This shutter closes a DN50 slurry pipe against 16 bar at up to 95 °C, and 800 are needed a year. Heights count from the pipe's axis with the valve shut: downstream it slides over a rubber lip of 56.5 mm mean diameter, 0.9 mm proud, and rests on a flat PTFE ring 61.6 mm inside and 72 mm outside, while upstream two 45° wedges, 11 mm to either side of centre, stop its lower end on a cone of 36 mm radius at its mid-thickness. It runs in a 77 mm slot with a round floor and through a 75 × 7 mm round-ended throat, 6 mm packing wraps it from 76 to 93 mm, and an 8 mm pin at 136 mm, in a 7 mm fork slot that ends at 148.5 mm, pushes with 4.0 kN, pulls with 3.6 kN and lifts it 65 mm to clear a 55 mm inlet.

Line pressure bends the gate like a disc on the PTFE ring's inner edge. At 6 mm thick it sees 1.24 × 1.6 × (30.8/6)² = 52 N/mm²; at 3 mm it would see about 209, the yield of 304. Stainless plate resists the dirty water, and the outline is laser cut, then milled and ground.

It is 74 mm wide with a round end of 37 mm radius, so after 65 mm of lift it clears the inlet by 0.5 mm. The long edges are fully rounded, because packing cannot follow a square corner closely.

The end has a different bevel on each face. Downstream, a 30° chamfer 1.5 mm deep rides over the rubber lip instead of cutting it. Upstream, a 45° bevel matches the wedges. It runs out low enough to stay below the packing when the gate is open.

The pin hole is 8.2 mm, with 6.9 mm of plate above it. On the pull that strip shears at 3600/(2 × 6.9 × 6) = 43 N/mm².

The model, in CadQuery:

```python
"""Gate, lying on its downstream face, z = 0; heights run along y from the pipe's axis."""

import math
import cadquery as cq

GATE_W = 74
GATE_T = 6
GATE_TOP = 147
SHOULDER_R = 20
PIN_Z = 136
PIN_HOLE = 8.2
LAND, BEVEL_SPAN = 2, 72  # the bevel runs this many degrees to each side, and ends below the packing when open
EASE, EASE_ANGLE = 1.5, 30  # chamfer on which the gate rides over the seat's lip
BEVELS = ((GATE_W / 2 + LAND, 0, 45), (GATE_W / 2 + (GATE_T - EASE) / math.tan(math.radians(EASE_ANGLE)), GATE_T, -EASE_ANGLE))  # radius of the foot, its z, slope


def bevel_edge(r):
    """Corners of the bevel's foot: tangent, arc of radius r, tangent."""
    a = math.radians(BEVEL_SPAN)
    x, y = r * math.sin(a), -r * math.cos(a)
    far = (x + 2 * GATE_TOP * math.cos(a), y + 2 * GATE_TOP * math.sin(a))
    return (-far[0], far[1]), (-x, y), (x, y), far


gate = (
    cq.Workplane("XY")
    .box(GATE_W, GATE_TOP, GATE_T, centered=(True, False, False))
    .edges("|Z and >Y")
    .fillet(SHOULDER_R)
    .union(cq.Workplane("XY").circle(GATE_W / 2).extrude(GATE_T))
    .faces(">Z")
    .workplane(origin=(0, PIN_Z, GATE_T))
    .hole(PIN_HOLE)
)
gate = gate.intersect(
    cq.Workplane("XZ", origin=(0, 0, GATE_T / 2))
    .slot2D(GATE_W, GATE_T)  # round edges, which the packing can wrap
    .extrude(GATE_TOP + 1, both=True)
)
for foot, z, slope in BEVELS:
    a, b, c, d = bevel_edge(foot)
    gate = gate.intersect(
        cq.Workplane("XY", origin=(0, 0, z))
        .moveTo(*b)
        .threePointArc((0, -foot), c)
        .lineTo(*d)
        .lineTo(*a)
        .close()
        .extrude(math.copysign(GATE_T + 1, slope), taper=90 - abs(slope))
    )

result = gate
```
